Two circuit boards of a mapping drone hang from this tray, which sits in a foam pocket 97 mm wide, from y = -66 to 52 (x from the centre line, y forward). Each board is 62 × 54 mm and hangs on four M3 posts at x = ±27 and 23 mm ahead of and behind its middle; the middles are at y = 20 and y = -36. Servo and compass leads rise past the front board at x = ±39.5, between y = 5 and 35. Before the rear board is fitted, a speed controller 30 mm wide comes up from the belly between y = -73 and -17, moves aft 4.5 mm below the tray and rises to its seat behind it. Its throttle lead, 1.6 mm thick, rises through the back end of the tray on the centre line, near y = -62. Loads are the boards' own weight in 3 g turns. One tray per aircraft makes 300 a year.

The loads are small, so the tray is mostly a hole pattern that has to stay flat, bond well to foam and weigh little. I cut it by laser from 2 mm plywood, which needs no tool.

It measures 96 × 113 mm, which leaves 0.5 mm at each side of the pocket. Eight 3.4 mm holes take the M3 screws that hold the posts.

The aft opening is 44 mm wide and runs from y = -11 out through the back edge. The throttle lead is laid into it from behind. The rest of it saves mass: the speed controller passes under the tray and does not need it. Notches in both sides, 13 mm deep and 30 mm long, let the leads be laid in from the edge, with their plugs on, and not threaded.

A 42 × 38 mm opening over the front board saves mass. What remains is a frame with a 12 mm crossbar between the boards. The narrowest web, between the aft opening and a screw hole, is 3.3 mm.

CAD program (FreeCAD, mm):

```python
"""Avionics tray. Open aft and at the sides, so that leads are laid in and not threaded."""

import FreeCAD as App
import Part
from FreeCAD import Vector

TRAY_T = 2
TRAY_HALF = 48
TRAY_FRONT = 49
TRAY_BACK = -64
PILOT_Y = 20
POWER_Y = -36
BOARD_HOLES = [(x, y) for x in (-27, 27) for y in (-23, 23)]


def rounded_plate(x, y, width, depth, radius):
    """Plate of the tray's thickness, centred on x, y, with rounded corners."""
    box = Part.makeBox(width, depth, TRAY_T, Vector(x - width / 2, y - depth / 2, 0))
    corners = [e for e in box.Edges if e.BoundBox.ZLength > TRAY_T / 2]
    return box.makeFillet(radius, corners)


tray = rounded_plate(0, (TRAY_FRONT + TRAY_BACK) / 2, 2 * TRAY_HALF, TRAY_FRONT - TRAY_BACK, 4)

cuts = [rounded_plate(0, PILOT_Y, 42, 38, 8)]
for x in (-TRAY_HALF, TRAY_HALF):
    cuts.append(rounded_plate(x, PILOT_Y, 26, 30, 4))
cuts.append(rounded_plate(0, POWER_Y - 10, 44, 70, 4))
for board_y in (PILOT_Y, POWER_Y):
    for x, y in BOARD_HOLES:
        cuts.append(Part.makeCylinder(1.7, TRAY_T, Vector(x, board_y + y, 0)))

result = tray.cut(cuts)
Part.show(result)
```
